The lower legs of an amphibious robot are 25 mm aluminium tubes, and each needs a joint piece at the knee. All dimensions are from the knee axis.

The knee's housing is 44 mm wide, 27.5 mm from its middle at the pivot screw, and its end sweeps a radius of 41 mm, apart from the stop named below. On one side the servo's horn has its face 30 mm from the middle: 24 mm diameter, four M3 on a 16 mm circle. On the other, a bush 7 mm outside and 6 mm long starts at 29 mm. The tube starts at 82 mm and has a 2.2 mm cross hole at 97 mm. On some legs a bag is sealed round this piece from 100 to 108 mm, so it must be round there.

Peak torque is 4.5 N·m. At its limit the knee presses on the upper face, 47 to 51 mm out, with about 60 N when the leg rests there afloat without power, about 92 N when the servo drives it there at peak torque in the air, and about 152 N when it does so afloat, where the two add. Knees get wet, and no water may enter the tube from this end. Six a year.

Two arms must straddle the housing and end in a tube socket. Sintered PA12 gives both in one piece, hollow inside; only the bush seat is reamed.

The arms are closed boxes with 1 mm webs and 1.3 mm flanges, and ribs cross the base. The inside of the base lies at 47 mm, 6 mm clear of the housing's sweep. The base's flat upper face takes the knee's stop, which is 35 mm wide. Even with all 152 N on its outer edge, 3 mm past the inner web, and no help from the ribs, the flange's 11.5 mm span sees 152 N × 3 mm × 8.5 mm / 11.5 mm / 9.9 mm³, about 34 MPa; sintered PA12 breaks at about 45 MPa. A slot 1 mm deep pilots the horn as the fork slides on.

The socket is 28 mm outside and 25.4 mm inside, and holds 30 mm of tube with epoxy and a 2 mm cross pin. The full 4.5 N·m on its plain ring gives 4.5 N·m / 696 mm³, about 6.5 MPa.

A closed floor 1.5 mm thick seals the tube's end. The vents for powder and water therefore lie outside the socket, in the box's end wall and arms. One 8 mm hole opens the middle bay toward the knee.

The model, in OpenSCAD:

```openscad
// Knee fork. Carries the tube of a lower leg, and closes its top. Z is the knee axis, with the horn on +Z; the tube runs along +X, and the upper face is at -Y.

$fn = 96;
eps = 0.01;

TUBE_D = 25;
GLUE_GAP = 0.2;
TUBE_BORE = TUBE_D + 2 * GLUE_GAP;
POWDER_HOLE = 8;
WALL = 1.5;
SKIN = 1.2;
EDGE_R = 2;
LEAD_IN = 0.5;
CLEAR = 3.4;
SPLINE_D = 6;
HORN_D = 24;
HORN_TOP = 30;
HORN_PCD = 16;
JAW = 29;
HORN_PAD_D = 28;
DISH_D = 23;
DISH_Z = 33;
BUSH_D = 7;
BUSH_L = 6;
BUSH_PAD_D = 13;
LINK_H = 30;
FORK_IN = 32;
FORK_OUT = 39;
FORK_R = 8;
KNEE_FORK_WALLS = [1, 1.3];
FORK_VENT = 5;  // powder and water leave by the vents
FORK_VENT_X = 19;
BUSH_DISH_D = 26;
FORK_REACH = 47;
FORK_BASE = 14;
FORK_END = 112;
SOCKET_D = 28;
SOCKET_ROOT_D = 29.5;
SOCKET_DEPTH = 30;
SOCKET_EYE = 22;
CROSS_PIN_HOLE = 2.2;
DRAIN_D = 4;
DRAIN_Z = 22;

module rounded_rectangle(w, h, r) {
    offset(r = r) square([w - 2 * r, h - 2 * r], center = true);
}

// An XZ profile, extruded to a total width h across Y.
module across(h) {
    rotate([90, 0, 0]) linear_extrude(h, center = true) children();
}

// A hole from z = 0 down, with its lead-in.
module bore(d, depth) {
    translate([0, 0, -depth - eps]) cylinder(h = depth + 2 * eps, d = d);
    translate([0, 0, -LEAD_IN])
        cylinder(h = LEAD_IN + eps, r1 = d / 2, r2 = d / 2 + LEAD_IN + eps);
}

// What a fork's arms lose: the slot that pilots the horn, its screw holes and dish, and the seat of the bush.
module jaw_seats() {
    translate([0, 0, JAW - eps]) linear_extrude(HORN_TOP - JAW + eps) {
        circle(HORN_D / 2 + 0.15);
        translate([-HORN_D, -HORN_D / 2 - 0.15]) square([HORN_D, HORN_D + 0.3]);
    }
    translate([0, 0, HORN_TOP - eps]) linear_extrude(DISH_Z - HORN_TOP + 2 * eps) {
        circle(d = SPLINE_D);
        for (a = [45:90:315])
            rotate(a) translate([HORN_PCD / 2, 0]) circle(d = CLEAR);
    }
    translate([0, 0, DISH_Z]) cylinder(h = FORK_OUT - DISH_Z + eps, d = DISH_D);
    translate([0, 0, -JAW]) bore(BUSH_D, BUSH_L);
    translate([0, 0, -FORK_OUT - eps])
        cylinder(h = FORK_OUT - JAW - BUSH_L + eps, d = BUSH_DISH_D);
}

// The hollow of a fork, between its ribs, with the vents.
module room(reach, base, walls, rib_z) {
    end = reach + base;
    web = walls[0];
    flange = walls[1];
    difference() {
        across(LINK_H - 2 * flange) difference() {
            translate([0, web - FORK_OUT]) square([end - WALL, 2 * (FORK_OUT - web)]);
            rounded_rectangle(2 * (reach + web), 2 * (FORK_IN + web), FORK_R + web);
        }
        cylinder(h = 2 * FORK_OUT, d = HORN_PAD_D, center = true);
        for (z = [rib_z, -rib_z, FORK_IN - FORK_R / 4, FORK_R / 4 - FORK_IN])
            translate([0, 0, z]) linear_extrude(web, center = true) difference() {
                square([2 * end, LINK_H], center = true);
                translate([reach + base / 2, 0]) circle(d = FORK_VENT);
                translate([end - WALL, LINK_H / 2 - flange]) circle(d = DRAIN_D);
            }
    }
    translate([FORK_VENT_X, 0, 0])
        cylinder(h = 2 * (FORK_IN + web + eps), d = FORK_VENT, center = true);
    for (way = [-1, 1])
        translate([end - WALL - eps, 0, way * DRAIN_Z]) rotate([0, 90, 0])
            cylinder(h = WALL + 2 * eps, d = FORK_VENT);
}

// Two closed arms on a closed box, which begins at reach from the axis. Ribs cross the box at each arm, and at rib_z, where the socket stands on it.
module fork(reach, base, walls, rib_z) {
    end = reach + base;
    difference() {
        union() {
            difference() {
                intersection() {
                    linear_extrude(2 * FORK_OUT + 2, center = true) {
                        circle(d = LINK_H);
                        translate([0, -LINK_H / 2]) square([end + 1, LINK_H]);
                    }
                    across(LINK_H + 2) rounded_rectangle(2 * end, 2 * FORK_OUT, EDGE_R);
                }
                across(LINK_H + 2) rounded_rectangle(2 * reach, 2 * FORK_IN, FORK_R);
                room(reach, base, walls, rib_z);
                translate([0, 0, WALL - JAW - BUSH_L])
                    cylinder(h = BUSH_L - FORK_IN + JAW - WALL + eps, d = BUSH_DISH_D);
            }
            translate([0, 0, JAW]) cylinder(h = FORK_IN - JAW + eps, d = HORN_PAD_D);
            translate([0, 0, -JAW - BUSH_L]) cylinder(h = BUSH_L, d = BUSH_PAD_D);
        }
        jaw_seats();
    }
}

// A tube socket from its flared root, sunk in the wall at x = 0, to its mouth at length, with a shoulder for the tube and a hole for the cross pin.
module socket(length) {
    seat = length - SOCKET_DEPTH;
    outer = SOCKET_D / 2;
    inner = TUBE_BORE / 2;
    root = SOCKET_ROOT_D / 2;
    difference() {
        rotate([0, 90, 0]) rotate_extrude() polygon([
            [root, WALL / 2], [inner, WALL / 2],
            [inner, seat - 2 * WALL], [SOCKET_EYE / 2, seat - WALL],
            [SOCKET_EYE / 2, seat], [inner, seat],
            [inner, length - LEAD_IN], [inner + LEAD_IN, length],
            [outer, length], [outer, 4 * WALL], [root, WALL]
        ]);
        translate([length - SOCKET_DEPTH / 2, 0, 0])
            cylinder(h = SOCKET_D + 2, d = CROSS_PIN_HOLE, center = true);
    }
}

// A fork on a tube socket, whose floor is closed.
module socket_fork(reach, base, walls, end) {
    fork(reach, base, walls, (SOCKET_D - SKIN) / 2);
    translate([reach + base - WALL, 0, 0]) socket(end - reach - base + WALL);
}

difference() {
    socket_fork(FORK_REACH, FORK_BASE, KNEE_FORK_WALLS, FORK_END);
    translate([FORK_REACH - eps, 0, 0]) rotate([0, 90, 0])
        cylinder(h = SKIN + eps, d = POWDER_HOLE);
}
```
